Technicians at a rental firm open this panel to reach the fuses of a robotic camera head. Datum: the centre of the panel's seat in the cast cover.

- Seat: 82 x 151 mm, corner radius 6.5, sunk 1.5 mm, with an 8.5 mm ledge round the opening.
- M3 threads, 4.5 mm deep, at (±36.5, ±71) and (36.5, 0).
- It lies in a recess, so it meets hands more than flight cases.
- No seal is needed indoors, but the edge must not scratch.
- It is taken off and put back often, and should match a black housing.
- Yearly need: 200.

A flat panel with five holes needs no tool: it is laser-cut from 5052-H32 sheet and anodised black, which wears better than paint under screws that are turned often.

At 81 x 150 mm it has 0.5 mm of room all round in its seat, which leaves space for the cover's coating. The sheet is 2 mm thick and the seat 1.5 deep, so the face stands 0.5 mm proud. A 0.5 mm chamfer round the outer rim takes away just that edge, so nothing sharp meets a hand while the panel is on. Taken off, it is held by its back rim too, which would scratch if it stayed square as cut, so a 0.3 mm chamfer runs round the back. Between the two chamfers, 1.2 mm of straight edge is left to rest in the seat.

The holes are 3.4 mm for M3 screws, which gives 0.2 mm of play each way. The panel stands upright and can rest 0.5 mm low in its seat, so it is lifted about 0.3 mm to let the screws start. A 6 mm screw passes the sheet and leaves 4 mm in the thread, short of the ledge's back.

The model, in CadQuery:

```python
"""Access panel."""

import cadquery as cq

EDGE = 0.5  # chamfer round the outer face
BACK_EDGE = 0.3  # chamfer round the back, which hands meet when the panel is off


def grid(x, y, dx, dy):
    return [(x + i * dx / 2, y + j * dy / 2) for i in (-1, 1) for j in (-1, 1)]


PANEL_W = 81
PANEL_H = 150
PANEL_R = 6
PANEL_T = 2
PANEL_BOLTS = grid(0, 0, 73, 142) + [(36.5, 0)]

panel = (
    cq.Workplane("XY")
    .box(PANEL_W, PANEL_H, PANEL_T, centered=(True, True, False))
    .edges("|Z")
    .fillet(PANEL_R)
    .faces(">Z")
    .edges()
    .chamfer(EDGE)
    .faces("<Z")
    .edges()
    .chamfer(BACK_EDGE)
    .faces(">Z")
    .workplane(origin=(0, 0, PANEL_T))
    .pushPoints(PANEL_BOLTS)
    .hole(3.4)
)

result = panel
```
